When a power supply is pulled from a running host, one signal contact must open before all others and shut the output off; on insertion it closes last. Positions in mm: y from the case's end (host toward -y), z from the board's top.

- The other signal pins end at y -22. This one must make at least 1.5 later, and still stand 3.5 or more beyond the connector's wall.
- That plastic wall spans y -15.7 to -13.7, with a 0.64 square hole at z 0.7. The pin is pushed in from behind and must not slide back when mated.
- It turns down into a 1.2 hole at y -6.4 in a board 1.6 thick, and is soldered there.
- It carries a logic signal only.
- One per unit, 20,000 a year.

The pin's tip lies at y -20. That is 2 mm behind its neighbours and leaves 4.3 mm standing in front of the wall.

It is blanked as a flat L from 0.64 mm brass strip and gold-plated. Strip thickness and cut width together give the square section, and no bend has to be formed so close to the board. The outer corner is cut off at 45°.

Depth matters most on this pin, so a shoulder 0.3 mm high on both edges seats against the back of the wall and fixes the tip. It clears the board by 0.08 mm. Small barbs ahead of it, with their square sides to the rear, hold the pin against the push of the socket.

Both ends taper to 0.3 mm over 0.7 mm. The front finds the socket and the tail finds its hole. The tail ends 1.4 mm below the board, for the solder.

The model, in CadQuery:

```python
"""Kill pin, drawn lying flat: x here is the brief's y, y is the brief's z, and z = 0 is the middle of the strip's thickness."""

from math import radians, tan
import cadquery as cq

LEAD_END = -3
DRAFT = 0.6
SHROUD_TOP = 11.3
CHAMBER_FRONT = -13.7
PIN_PITCH = 2.54
PIN, PIN_POINT, PIN_LEAD = 0.64, 0.3, 0.7  # the 0.025 inch square post, and its point
PIN_BARB, PIN_SHOULDER, PIN_SHOULDER_L, PIN_CORNER = 0.1, 0.3, 1, 0.6
PIN_ZS = [0.7 + i * PIN_PITCH for i in range(4)]
PIN_TAIL_YS = [-6.4 + i * PIN_PITCH for i in range(4)]
KILL_TIP = -20
BARB_Y = (-15.4, -14.3)


def pin_outline(row, tip):
    """Point, barbs, the shoulder that seats on the housing, corner and pointed tail, as (y, z)."""
    y, z, h = PIN_TAIL_YS[row], PIN_ZS[row], PIN / 2
    seat = CHAMBER_FRONT + z * tan(radians(DRAFT))
    post = [(tip, PIN_POINT / 2), (tip + PIN_LEAD, h), (BARB_Y[0], h), (BARB_Y[1], h + PIN_BARB), (BARB_Y[1], h), (seat, h),
            (seat, h + PIN_SHOULDER), (seat + PIN_SHOULDER_L, h + PIN_SHOULDER), (seat + PIN_SHOULDER_L, h)]
    tail = [(-h, LEAD_END + PIN_LEAD), (-PIN_POINT / 2, LEAD_END), (PIN_POINT / 2, LEAD_END), (h, LEAD_END + PIN_LEAD)]
    return [*[(u, z - v) for u, v in post], (y - h, z - h), *[(y + u, v) for u, v in tail],
            (y + h, z + h - PIN_CORNER), (y + h - PIN_CORNER, z + h), *[(u, z + v) for u, v in reversed(post)]]


row = 0
tip = KILL_TIP

pin = cq.Workplane("XY").polyline(pin_outline(row, tip)).close().extrude(PIN / 2, both=True)

# the point's other two faces
point = (
    cq.Workplane("XZ")
    .polyline([(tip, PIN_POINT / 2), (tip + PIN_LEAD, PIN / 2), (tip, PIN / 2)])
    .close()
    .extrude(SHROUD_TOP, both=True)
)

result = pin.cut(point).cut(point.mirror("XY"))
```
